This part carries a steered front wheel and turns on a vertical kingpin. Left and right wheels need equal numbers, 40 a year in all.

From the kingpin's axis at axle height:
- the pin is 16 mm, in a fork with a 40 mm gap, centred on axle height;
- two flanged bronze bushes, 20.04 mm outside, 10 mm long under 2 mm flanges, go between pin and part;
- the stub axle's root is 20.04 mm across and 22 mm long; its shoulder seats 38 mm outboard, and a 5 mm cross hole lies 10 mm inside that shoulder;
- the tie rod's M10 bolt has no nut and screws down into this part 18.7 mm inboard and 88.0 mm behind, with a 20 mm spacer whose foot is 8 mm above axle height; the rod's middle is 35 mm above axle height.

The wheel's middle is 80 mm outboard and carries 392 N, three times that on bumps. The rod pushes with up to 1,060 N. Expect road spray.

Everything here is symmetrical about axle height except the rod's spacer, which only needs a face 8 mm up. So I put a 16 mm thick lever at mid height. The same piece then serves left and right, turned over, and one milling programme covers all 40.

The body is 35.2 mm high. With two 2 mm flanges it leaves 0.8 mm of play in the fork. One 20 mm bore takes both bushes. The stub's bore is 24 mm deep, which leaves a 4 mm wall before the kingpin bore, and a 5 mm cross hole lets a pin lock the stub.

The lever is 24 mm wide. The hole at its end is drawn plain at 10 mm and is tapped M10 right through, so that the bolt can enter from either face. At the lever's root 1,060 N × 70 mm gives 74 N m, or 48 MPa in bending. The rod runs 35 mm above the lever's middle, so it also twists it with 37 N m, or 26 MPa in shear; together that makes 66 MPa at most. 10 mm fillets ease the corners. C45 is ample for that and holds the press fits. It is milled from a block, its bores are reamed and bored, and it is zinc plated.

The model, in CadQuery:

```python
"""Knuckle. One piece serves both sides, turned over."""

import math
import cadquery as cq

KNUCKLE_H, KNUCKLE_R, KNUCKLE_OUT, KNUCKLE_BORE = 35.2, 20, 38, 20
LEVER, LEVER_ANGLE, LEVER_R, LEVER_T = 90, 12, 12, 16
LEVER_END = (-LEVER * math.sin(math.radians(LEVER_ANGLE)), LEVER * math.cos(math.radians(LEVER_ANGLE)))
STUB_DEEP, STUB_PIN = 22, 28


def knuckle_body(height):
    block = (
        cq.Workplane("XY")
        .center(KNUCKLE_OUT / 2, 0)
        .rect(KNUCKLE_OUT, 2 * KNUCKLE_R)
        .extrude(height / 2, both=True)
    )
    return cq.Workplane("XY").circle(KNUCKLE_R).extrude(height / 2, both=True).union(block)


def in_lever_root(edge):
    c = edge.Center()
    return 10 < c.y < 25 and 3 < abs(c.x) < 18


arm = (
    cq.Workplane("XY")
    .transformed(offset=(LEVER_END[0] / 2, LEVER_END[1] / 2, 0), rotate=(0, 0, 90 + LEVER_ANGLE))
    .slot2D(LEVER + 2 * LEVER_R, 2 * LEVER_R)
    .extrude(LEVER_T / 2, both=True)
)
lever = knuckle_body(LEVER_T).union(arm).edges("|Z").filter(in_lever_root).fillet(10)

bore = cq.Workplane("XY").circle(KNUCKLE_BORE / 2).extrude(KNUCKLE_H, both=True)
lever_hole = cq.Workplane("XY").pushPoints([LEVER_END]).circle(5).extrude(KNUCKLE_H, both=True)
pin_hole = cq.Workplane("XY").pushPoints([(STUB_PIN, 0)]).circle(2.5).extrude(KNUCKLE_H, both=True)
stub_socket = (
    cq.Workplane("YZ", origin=(KNUCKLE_OUT, 0, 0))
    .circle(KNUCKLE_BORE / 2)
    .extrude(-STUB_DEEP - 2)
)

result = (
    knuckle_body(KNUCKLE_H)
    .union(lever)
    .cut(bore)
    .cut(lever_hole)
    .cut(pin_hole)
    .cut(stub_socket)
)
```
